This upright joins a coating robot's base to the left end of its 90 mm deep beam, and takes cables up inside. Heights are from its lower end; offsets are from its mid-depth, plus to the rear.

- Base, inner face: M6 threads at heights 24 and 76, offsets ±25; 5 mm dowels at offset 0; 25 mm cable way at 50.
- Beam, inner face: M6 threads at 379 and 457, offsets -5 and +25; dowels at 390 and 446, offset -18.5; cable ways of 18 mm (418, +25) and 12 mm (419, -25); top at 467.
- A belt screw at 418, offset -2, is turned from outside.
- Outer face: air box screws at 285 and 430, offsets ±13; its cable at 393, offset 0.
- Front: cover screws at 402 and 434, 31 mm out from the inner face.
- Both ends: caps, each with four M3 screws at offsets ±40, 5 mm in from the inner and outer faces.

The beam brings 23 N sideways and 150 N down; 400 a year.

Cables inside and screws on three faces call for a hollow box. It is extruded in aluminium 6063, 36 x 90 mm with 6 mm walls, sawn to 467 mm and anodised. As a free cantilever from the upper base screws to the belt's height, 342 mm, it gives 0.017 mm under 23 N.

The M6 screws bear on the inner wall. Their heads pass through 11 mm holes in the outer wall, so the box isn't squeezed as they tighten. Reamed 5.04 mm holes slip over the dowels and set the position.

The cavity's corners have an 8 mm radius. That leaves metal for an M3 thread in each corner of both ends, where caps close the cable way; a square corner would break into the thread. The front cover's M4 threads run into the same corner metal.

A 6.6 mm hole through both walls lets a key reach the belt screw. The air box covers this hole, so the belt is tensioned before the box goes on, and the box must come off to tension it again.

CAD program (build123d, mm):

```python
"""Left column. Z counts from the bench, so the lower end is at Z = 20; the inner face looks toward +X, the rear toward +Y."""

import math
from dataclasses import dataclass
from functools import cache
from build123d import *

PITCH = {3: 0.5, 4: 0.7, 5: 0.8, 6: 1, 10: 1.5}
CLEAR = {3: 3.4, 4: 4.5, 5: 5.5, 6: 6.6}
DOWEL_SLIP = 5.04
RIGHT, LEFT, REAR, FRONT, UP, DOWN = (1, 0, 0), (-1, 0, 0), (0, 1, 0), (0, -1, 0), (0, 0, 1), (0, 0, -1)


def both(half, about=0):
    return about - half, about + half


def row(count, pitch):
    return tuple((k - (count - 1) / 2) * pitch for k in range(count))


HALF_W = 220  # flanks of the base, and inner faces of the columns
BASE_Z = 20
SIDE_RIBS_Z = (44, 96)
HARNESS_Z, HARNESS_D = 70, 25  # way from the base into the left column
COLUMN_W, COLUMN_D, COLUMN_WALL, COLUMN_Y = 36, 90, 6, 370
BEAM_Z = 438
HOUSING = 49  # half the width of bed, beam and Z body
BRIDGE_TOP = BEAM_Z + HOUSING
COLUMN_MID = COLUMN_Y + COLUMN_D / 2
COLUMN_BOLTS_Y = both(25, COLUMN_MID)
COLUMN_CAP_HOLES = (both(13), both(40))
BEAM_PORTS = (both(39), (12, -18))  # across, and ahead of the belt floor
BEAM_DOWELS = (both(28), 25.5)  # likewise
X_COVER_HOLES = (both(251), both(16))
BELT_PITCH = 3
PULLEY_TEETH = 16
JACK_H = 9
OVERRUN = 5  # from each end of the working travel to its buffer
SWITCH_WAY_D = 12  # passes the lead's three-pole JST XH plug
BUFFER_D = 16


@dataclass(frozen=True)
class Guide:
    """A miniature profile rail with its block."""

    width: float
    height: float
    pitch: float
    overall: float
    block: tuple  # long, wide, clear of the rail's seat
    holes: tuple


MGN12C = Guide(12, 8, 25, 13, (34.7, 27, 3), (both(7.5), both(10)))
MGN15C = Guide(15, 10, 40, 16, (42, 32, 4), (both(10), both(12.5)))


@dataclass(frozen=True)
class Slide:
    """One axis in its own frame: X along the travel from its middle, Y across, Z out from the floor under the belt."""

    origin: tuple
    along: tuple
    out: tuple
    fixed: str
    moving: str
    travel: float  # for work, without the overruns
    at: float  # where the carriage stands
    carriage_l: float
    top: float  # the blocks' top face
    guide: Guide
    rails: tuple
    rail_l: float
    blocks: tuple
    pulley: tuple
    belt_l: float
    belt_turn: float
    switch: float
    switch_ahead: float
    buffer: float

    frame = property(lambda self: Plane(self.origin, self.along, self.out).location)
    carriage = property(lambda self: self.frame * Pos(self.at, 0, self.top))
    drive = property(lambda self: Pos(*self.pulley) * Rot(0, 0, self.belt_turn))
    span = property(lambda self: (self.belt_l - BELT_PITCH * PULLEY_TEETH) / 2)
    motor = property(lambda self: self.frame * self.drive)
    idler = property(lambda self: self.motor * Pos(self.span, 0))
    grip = property(lambda self: Pos(0, self.pulley[1]) * Rot(0, 0, self.belt_turn))
    clamp = property(lambda self: self.frame * Pos(self.at, 0) * self.grip)
    seat = property(lambda self: self.top - self.guide.overall)
    shelf = property(lambda self: self.seat + 1)
    lips = property(lambda self: self.top + 10)
    reach = property(lambda self: (self.travel + self.carriage_l) / 2 + OVERRUN)
    limits = property(lambda self: both(self.travel / 2 + OVERRUN, -self.at))
    switch_seat = property(lambda self: Pos(-self.reach - self.switch_ahead, self.switch, self.shelf))
    home = property(lambda self: self.frame * self.switch_seat)
    flag = property(lambda self: Pos(-self.carriage_l / 2, self.switch))
    buffers = property(lambda self: grid(both(self.reach + BUFFER_D / 2), self.buffer, self.shelf))
    rail_holes = property(lambda self: row(math.ceil((self.rail_l - 10) / self.guide.pitch), self.guide.pitch))


HEAD_X = -9
Y = Slide((0, 300, 100), FRONT, UP, "frame", "table", travel=300, at=70, carriage_l=104, top=42, guide=MGN15C, rails=both(24), rail_l=410,
          blocks=both(27), pulley=(-190, 0), belt_l=795, belt_turn=0, switch=28, switch_ahead=11, buffer=-30)
X = Slide((0, COLUMN_Y + 52, BEAM_Z), RIGHT, FRONT, "frame", "head", travel=300, at=HEAD_X, carriage_l=96, top=42, guide=MGN12C, rails=both(25), rail_l=410,
          blocks=both(24), pulley=(190, 0), belt_l=795, belt_turn=180, switch=28, switch_ahead=Y.switch_ahead, buffer=-36)
AIR_BOX_AT = (-300, 385, 285)
AIR_BOX_SCREWS = ((17, 43), (20, 165))
AIR_CABLE = (30, 128)
CUT = Mode.SUBTRACT
HANGING = (Align.CENTER, Align.CENTER, Align.MAX)


def grid(xs, ys, zs, way=UP, on=Pos()):
    """Places at every x, y and z given, each with its Z toward way."""
    xs, ys, zs = (v if isinstance(v, (tuple, list)) else (v,) for v in (xs, ys, zs))
    return [on * Plane((x, y, z), REAR if way[0] else RIGHT, way).location for x in xs for y in ys for z in zs]


def drill(places, d, depth, point=False):
    with Locations(*places):
        Cylinder(d / 2, depth, align=HANGING, mode=CUT)
        if point:
            with Locations((0, 0, -depth)):
                Cone(0, d / 2, d / 2 / math.tan(math.radians(59)), align=HANGING, mode=CUT)


def tap(places, size, depth, blind=False):
    if blind:
        drill(places, size - PITCH[size], depth + 2 * PITCH[size], point=True)
    drill(places, size, depth)


BEAM_BOLTS = ([X.origin[1] - h for h in BEAM_PORTS[1]], [BEAM_Z + a for a in BEAM_PORTS[0]])
BEAM_PINS = (X.origin[1] - BEAM_DOWELS[1], [BEAM_Z + a for a in BEAM_DOWELS[0]])
BEAM_WAY, X_SWITCH_WAY, BEAM_WAY_D = (440, BEAM_Z), (390, BEAM_Z + 1), 18  # y and z of the ways from the left column into the beam


@cache
def column_section():
    with BuildSketch() as section:
        RectangleRounded(COLUMN_W, COLUMN_D, 1.5)
        RectangleRounded(COLUMN_W - 2 * COLUMN_WALL, COLUMN_D - 2 * COLUMN_WALL, 8, mode=CUT)
    return section.sketch


def column_bolts(x, way):
    return grid(x, COLUMN_BOLTS_Y, SIDE_RIBS_Z, way) + grid(x, *BEAM_BOLTS, way)


def column_cap_screws(out):
    return grid(*COLUMN_CAP_HOLES, BRIDGE_TOP + out) + grid(*COLUMN_CAP_HOLES, BASE_Z - out, DOWN)


wired = True

half, own = COLUMN_W / 2, Pos(0, -COLUMN_MID)
with BuildPart() as column:
    extrude(Plane.XY.offset(BASE_Z) * column_section(), BRIDGE_TOP - BASE_Z)
    drill([own * p for p in column_bolts(half, RIGHT)], CLEAR[6], COLUMN_WALL)
    drill([own * p for p in column_bolts(-half, LEFT)], 11, COLUMN_WALL)
    drill(grid(half, 0, SIDE_RIBS_Z, RIGHT) + grid(half, *BEAM_PINS, RIGHT, own), DOWEL_SLIP, COLUMN_WALL)
    tap(column_cap_screws(0), 3, 8, blind=True)
    tap(grid(HALF_W + half - X_COVER_HOLES[0][1], -COLUMN_D / 2, X_COVER_HOLES[1], FRONT, Pos(0, 0, BEAM_Z)), 4, 7.2, blind=True)
    if wired:
        for (y, z), d in (((COLUMN_MID, HARNESS_Z), HARNESS_D), (BEAM_WAY, BEAM_WAY_D), (X_SWITCH_WAY, SWITCH_WAY_D)):
            drill(grid(half, y, z, RIGHT, own), d, half)
        drill(grid(half, X.origin[1] - JACK_H, BEAM_Z, RIGHT, own), CLEAR[6], COLUMN_W)  # a key reaches the X belt's jack screw
        box = own * Pos(0, *AIR_BOX_AT[1:])
        tap(grid(-half, *AIR_BOX_SCREWS, LEFT, box), 4, COLUMN_WALL)
        drill(grid(-half, *AIR_CABLE, LEFT, box), 11, COLUMN_WALL)

result = column.part
```
